Each arm of an octocopter ends in a fairing round its motor, and this is the upper half; at eight an aircraft, 1,600 are needed a year. The datum is the point where the motor's upright axis crosses the arm's. A 30 mm arm tube ends 26 mm short of it, the motor's turning bell is 46.4 mm across and reaches 24 mm up, and the propeller sweeps everything from 28 mm up. The lower half meets it in the arm's plane with an edge that is 69 mm wide round the motor and narrows to 34 mm at 48 mm inboard, and three tongues on that half, outward and 80° to each side, rise 2.5 mm inside the wall with their outer faces at 32.1 mm radius. The motor has its own mount, so the fairing bears only wind, sun and knocks, but cooling air must get in round the bell.

1,600 a year justifies a mould, and ASA stands sunlight without paint. The part is shaped to leave a simple two-plate tool: its sides lean by 1.5°, the neck's end by 3°, and everything inside faces the seam. Two places would scuff on release if they stood upright: the flat at the outboard tip, 7 mm wide and 7.6 mm high, inside and out, and the 0.7 mm step at the inner end of the neck's saddle. So these faces too lean 1.5° toward the motor as they rise, which brings the top of the tip's flat in by 0.2 mm, and the round sides next to the flat lean with it.

The wall is about 2 mm, so its inner face lies at 32.5 mm radius round the motor. The lower half's tongues fit inside it with 0.4 mm at the sides and 0.2 mm at the outboard tip, where the inner face is flat and lies at 32.3 mm, less 0.07 mm by the tongue's top, and centre the two edges for bonding.

A mouth of about 49.5 mm leaves 1.5 mm round the bell, which keeps the spinning part clear and lets the cooling air in. The roof's outline tops out at 27 mm, under the propeller.

On the arm the part sits on two saddles bored to 30.2 mm, for a 0.1 mm bond. One is the thick end of the neck. The other is a rib 29 mm inboard, about 1.5 mm thick. That is thinner than the wall, but at three quarters of it still above the usual 60%, so a faint sink mark can show outside; a root of 1.2 mm would keep it small.

The model, in CadQuery:

```python
"""Pod top."""

import math
import cadquery as cq

GLUE = 0.1  # bond line
WALL = 2
TUBE_D = 30
POD_R, POD_HIGH, POD_FULL = 34.5, 27, 3.2
POD_NECK = [(-48, 17, 17, 0), (-42, 19, 18.6, 0.1), (-35, 23, 21.2, 0.3), (-28, 27, 23.6, 0.55),
            (-21, 30.4, 25.4, 0.78), (-14, 32.8, 26.5, 0.93), (-7, 34.1, 26.9, 1)]
POD_MOUTH, POD_DRAFT, POD_END_DRAFT = 49.5, 1.5, 3
POD_SADDLE, POD_RIB_X, POD_RIB_T = 3.5, -29, 1.4


def polar(r, angle):
    return r * math.cos(math.radians(angle)), r * math.sin(math.radians(angle))


def pod_section(x, half, high, power, out):
    """Half an outline across X, from the seam over the crown. Toward the tip, where out nears 1, it leans to the motor for draft."""
    lean = math.tan(math.radians(POD_DRAFT)) * high
    turns = [k * math.pi / 400 for k in range(401)]
    rise = [abs(math.sin(t)) ** (2 / power) if 0 < k < 400 else 0 for k, t in enumerate(turns)]
    fine = [cq.Vector(x - out * lean * r, (half - lean * r) * math.copysign(abs(math.cos(t)) ** (2 / power), math.cos(t)), high * r) for t, r in zip(turns, rise)]
    run = [0]
    for a, b in zip(fine, fine[1:]):
        run.append(run[-1] + (b - a).Length)
    points = [fine[0]]
    for k in range(1, 12):
        s = run[-1] * k / 12
        i = max(j for j, length in enumerate(run) if length <= s)
        points.append(fine[i] + (fine[i + 1] - fine[i]) * ((s - run[i]) / (run[i + 1] - run[i])))
    points.append(fine[-1])
    ways = [cq.Vector(-way * out * lean, -lean, way * high).normalized() * (run[-1] / 12) for way in (1, -1)]
    return cq.Wire.assembleEdges([
        cq.Edge.makeSpline(points, tangents=ways, parameters=list(range(13)), scale=False),
        cq.Edge.makeLine(fine[-1], fine[0]),
    ])


def pod_body(inset):
    """The pod above its seam: a neck that swells into a round bowl."""
    high, power = POD_HIGH, POD_FULL
    rows = [(x, half - inset * (1 + 0.12 * (x < -15)), top - inset, 2 + (power - 2) * full, 0) for x, half, top, full in POD_NECK]
    for angle in range(0, 85, 12):
        x, half = polar(POD_R - inset, 90 - angle)
        out = x / (POD_R - inset)
        rows.append((x, half, (high - inset) * (1 - out ** power) ** (1 / power), power - (power - 2.4) * out * out, out))
    return cq.Workplane(obj=cq.Solid.makeLoft([pod_section(*row) for row in rows]))


def pod_fittings():
    """What stands inside the pod: the tube's saddles."""
    neck = POD_NECK[0][0]
    saddle = (
        cq.Workplane("XY")
        .box(2 * POD_SADDLE, 2 * POD_R, 2 * POD_R)
        .rotate((0, 0, 0), (0, 1, 0), POD_DRAFT)  # leans, so that the saddle's inner end has draft
        .translate((neck, 0, 0))
    )
    rib = (
        cq.Workplane(cq.Plane(origin=(POD_RIB_X, 0, POD_R), xDir=(1, 0, 0), normal=(0, 0, -1)))
        .rect(POD_RIB_T + 0.4, 2 * POD_R)
        .extrude(POD_R - 6, taper=0.5)
    )
    tube = cq.Workplane("YZ", origin=(neck - 5, 0, 0)).circle(TUBE_D / 2 + GLUE).extrude(30)
    return saddle.union(rib).cut(tube)


def pod_openings():
    """The motor's mouth in the top."""
    return cq.Workplane(obj=cq.Solid.makeCone(POD_MOUTH / 2 + 0.15, POD_MOUTH / 2 - 0.15, 15, pnt=cq.Vector(0, 0, 15)))


def pod_room():
    entry = cq.Workplane("YZ", origin=(POD_NECK[0][0] - 1, 0, 0)).circle(TUBE_D / 2 + GLUE).extrude(8)
    return pod_body(WALL).cut(pod_fittings()).union(entry).union(pod_openings())


along, up = polar(1, POD_END_DRAFT)
kept = (
    cq.Workplane(cq.Plane(origin=(POD_NECK[0][0] + 0.05, 0, 0), xDir=(0, 1, 0), normal=(along, 0, -up)))
    .rect(100, 100)
    .extrude(100)
)

top = pod_body(0).intersect(kept).cut(pod_room())

result = top
```
